On a forklift mast, the lower ends of two rails are held together by a removable cross tie, 12.7 mm thick and 85 mm high. This part gives the tie its fixing on one rail. It sits on the rear face of the rail's flange, which is 44.45 mm wide and 15.9 thick. Guide rollers run on the flange's other side at exactly this height, so that surface must stay whole. The tie is held by two M10 x 25 screws, 16 and 69 mm above its lower edge. With the load raised on a 4 % cross slope, the rollers push sideways here, and the tie passes up to about 7 kN from rail to rail. There are two to a truck, and 120 trucks a year.

Threads in the flange itself would open into the roller track, so they need metal of their own behind it. The pad is a 15.88 mm block of S355, laser-cut, drilled and tapped, then welded to the flange.

The screws pass 12.7 mm of tie and stand 12.3 mm in the pad. They find more than one diameter of thread, and end 3.6 mm before the flange.

The pad is 32 mm wide on a 44.45 mm flange, which leaves about 6 mm on each side for the welds. It is as high as the tie, 85 mm, so both holes lie 16 mm from an end and the pad can't be fitted upside down.

Clamped with 15 kN each, the screws hold 2 x 15 x 0.15 = 4.5 kN by friction. Above that the tie can slip by the play in its holes, and the screws carry the 7 kN in shear, at 7,000 / (2 x 58) = 60 MPa. The threads are masked when the mast is painted.

CAD program (CadQuery, mm):

```python
"""Tie pad."""

import cadquery as cq

T16 = 15.88
FOOT_TIE_H = 85
FOOT_TIE_SCREWS = (16, 69)

x = 16
height = FOOT_TIE_H
thickness = T16
screws = [(0, z) for z in FOOT_TIE_SCREWS]
hole = 10

result = (
    cq.Workplane("XY")
    .box(2 * x, height, thickness, centered=(True, False, False))
    .edges("|Z")
    .fillet(3)
    .cut(cq.Workplane("XY").pushPoints(screws).circle(hole / 2).extrude(thickness))
)
```
